- Joins a swivel castor to the chassis of an indoor service robot, and steadies the robot's skirt. Datum: the swivel axis; "out" points away from the chassis.
- Castor below: top plate 60 x 60 mm, four M6 screws on a 48 mm square, trail 23 mm in any direction.
- Chassis block below, its top level with the castor plate's: it spans 53 to 98 mm inward, at least 70 mm wide, with two M6 bolts 44 mm apart, 75 mm inward.
- A 16 mm pillar of the upper deck stands above one of the two inner castor screws. It may be the left or the right one.
- An upright locating pin for the skirt, held by an M5 screw from below, stands 41 mm out on the centreline.
- Load: 250 N upward from the castor, three times that in a knock.
- Indoors, wet-mopped floors. 800 a year.

Castor plate and block end at the same height, so a flat plate joins them and needs no bend. I laser-cut it from 6 mm S235 and powder coat it against mop water.

The block lies below, so an upward load bends the plate hardest at its two bolts. With the castor trailing outward the lever is 75 + 23 = 98 mm, so 250 N gives 24,500 N mm. Less the two holes, the section is 56.8 mm wide and 6 mm thick and has 341 mm³, which makes 72 MPa. A threefold knock makes 216 MPa, just under the steel's 235.

The plate keeps its 70 mm width from the block to just past the castor plate. From there it narrows to a tongue that ends 9 mm beyond the skirt pin, because the pin only steadies a shell. Corners are rounded to 8 mm.

All M6 holes are 6.6 mm and the pin's is 5.5 mm. The outline is symmetrical, so the deck's pillar can stand on either inner screw and one part serves all four corners.

CAD program (FreeCAD, mm):

```python
"""Castor bracket. Reaches from a block on the chassis to a castor, whose swivel is the origin; its tongue carries a skirt pin."""

import FreeCAD as App
import Part
from FreeCAD import Vector

SIDES = (-1, 1)
CLEAR = {3: 3.4, 4: 4.5, 5: 5.5, 6: 6.6, 8: 9}  # clearance holes
CASTOR_PLATE = 60
CASTOR_HOLES = 48
BRACKET, BRACKET_WIDTH, BRACKET_FOOT, BRACKET_BOLT, BRACKET_BOLTS, BRACKET_TONGUE = 6, 70, 98, 75, 44, 41  # from the swivel


def both_sides(points):
    """The right half of an outline, and its mirror image."""
    return [*points, *[(-x, y) for x, y in reversed(points) if x]]


def grid(pitch, middle=(0, 0)):
    return [(middle[0] + i * pitch[0] / 2, middle[1] + j * pitch[1] / 2) for j in (-1, 1) for i in (-1, 1)]


def pair(x, y):
    return [(side * x, y) for side in SIDES]


def holes(spots, d):
    """Round holes, to be taken from the bracket."""
    return [Part.makeCylinder(d / 2, BRACKET, Vector(x, y, 0)) for x, y in spots]


plan = both_sides([(BRACKET_WIDTH / 2, -BRACKET_FOOT), (BRACKET_WIDTH / 2, CASTOR_PLATE / 2 + 1), (8, BRACKET_TONGUE + 9)])
outline = Part.makePolygon([Vector(x, y, 0) for x, y in plan + plan[:1]])
bracket = Part.Face(outline).extrude(Vector(0, 0, BRACKET))
bracket = bracket.makeFillet(8, [e for e in bracket.Edges if e.BoundBox.ZLength > BRACKET / 2])
bracket = bracket.cut(holes(grid((CASTOR_HOLES, CASTOR_HOLES)) + pair(BRACKET_BOLTS / 2, -BRACKET_BOLT), CLEAR[6]) + holes([(0, BRACKET_TONGUE)], CLEAR[5]))

result = bracket
Part.show(result)
```
